Design the removable cover that closes the rear of a vacuum oven's case, holds the insulation in and comes off for service. With x and z measured from the chamber's axis, the case flanges that it lies on begin at x ±182 and z 182, the base's rear wall ends at z -211, and their 3.2 pilots for tapping screws are at x ±198 with z -222, -26 and 170, and at x 0 with z -222 and 198. Two hot tubes of 19.05 diameter pass through at x ±100, z 100 and shift about 0.7 mm as the chamber warms; the case ends at x ±216 and z 216, fittings on the base reach up to z -234, the panel must be earthed through its screws, and 400 are needed a year.

Flanges or the base's wall support this cover on all four sides, and it carries no load, so a flat sheet will do. I use 1.21 mm DC01 steel, laser cut and powder coated, with no bends.

At 426 x 442 it laps the side and top flanges by 31 and the base's wall by 18. Its lower edge stays 5 above the fittings there, and its sides and top stay 3 inside the case.

The eight screw holes are 5.5 for 4.2 screws, which takes up the error between a welded housing and a separate base. The coating is masked at the screws, so that toothed washers under their heads reach bare steel and earth the panel.

The tube holes are 22, which leaves 1.5 all round. The tubes can shift by 0.7 and still not touch the panel, which would otherwise draw heat from them. Long edges are broken by 0.3 for the hands that lift it off.

The model, in build123d:

```python
"""Back panel, lying flat: the origin is on the chamber's axis, y is the brief's z, and the outer face is up."""

from build123d import *

CASE_W = 432
SKIN = 1.21
EDGE_BREAK, SHORT_EDGE = 0.3, 50  # the screw holes' edges are shorter, and stay square
BACK_EDGE, BACK_ROWS = 198, (-222, -26, 170)  # clear of the welded corners where the case's flanges meet
BACK_SCREWS = [(x, z) for x in (-BACK_EDGE, BACK_EDGE) for z in BACK_ROWS] + [(0, BACK_ROWS[0]), (0, BACK_EDGE)]
CASE_CLEAR = 5.5
PORTS = [(-100, 100), (100, 100)]
CUT = Mode.SUBTRACT


def brushed(sheet, t, size, also=()):
    """A sheet piece with its long cut edges, and the short ones that a hand meets, broken on both faces."""
    cut = sheet.faces().filter_by(lambda f: f.area < t * f.outer_wire().length / 2)
    return chamfer(cut.edges().filter_by(lambda e: e.length > SHORT_EDGE or e in also), size) if size else sheet


edge = EDGE_BREAK

with BuildPart() as panel:
    with BuildSketch():
        with Locations((0, -8)):
            RectangleRounded(CASE_W - 6, CASE_W + 10, 3)
        with Locations(BACK_SCREWS):
            Circle(CASE_CLEAR / 2, mode=CUT)
        with Locations(PORTS):
            Circle(11, mode=CUT)
    extrude(amount=SKIN)

result = brushed(panel.part, SKIN, edge)
```
